Each wheel of a small delivery robot hangs on an arm that swings on a pin. Two lugs on the welded steel frame hold each pin, one on either side of the arm. Design the lug. Datum: the pin's axis.

- Pin: 12 mm, horizontal, across the robot.
- Frame: a steel tube with a vertical face 20 mm from the axis. The face reaches from 19 mm below the axis to 21 mm above it.
- Arm: its two bush flanges, 20 mm across, run between the lugs, whose inner faces stand 38.4 mm apart.
- Load on one lug, at the pin: 1,400 N up or down over a kerb, and 170 N sideways in a turn.
- Both pin holes of a pair must line up after the frame is finished.
- Road spray and salt.
- 480 a year.

The frame is steel, so a lug of S235 can be welded straight to it. It is a flat piece, laser-cut from 5 mm plate.

It is 30 mm high, which fits the tube's 40 mm face and leaves 9 mm of steel round the 12 mm hole. At the weld the vertical load gives 1,400 N x 20 mm / 750 mm3 = 37 MPa. The sideways push bends the plate across its thickness: 170 N x 20 mm / 125 mm3 = 27 MPa. Both are low for S235, which leaves room for the weld.

Welding pulls the lugs out of line. The laser therefore cuts only a pilot hole, and each pair is reamed together on the finished frame. A 0.5 mm chamfer on both sides leads the pin in. The free corners are rounded at 14 mm, nearly concentric with the pin.

Bare S235 rusts in spray and salt, so the lugs are painted with the frame after welding. Reaming then leaves the bores bare, and they are greased before the pins go in.

CAD program (CadQuery, mm):

```python
"""Pivot lug."""

import cadquery as cq

WHEEL_Y = 155
LEAD_IN = 0.5
ARM_L = 100
PIN_D = 12
PIVOT_Y = WHEEL_Y + ARM_L
LUG_T = 5
LUG_H = 30
FRAME_Y = 275

foot = FRAME_Y - PIVOT_Y
lug = (
    cq.Workplane("XY", origin=(-LUG_H / 2, 0, 0))
    .box(foot + LUG_H / 2, LUG_H, LUG_T, centered=(False, True, False))
    .edges("|Z and <X")
    .fillet(14)
    .faces(">Z")
    .workplane(origin=(0, 0, 0))
    .hole(PIN_D)
    .faces("|Z")
    .edges(cq.selectors.RadiusNthSelector(0))
    .chamfer(LEAD_IN)
)

result = lug
```
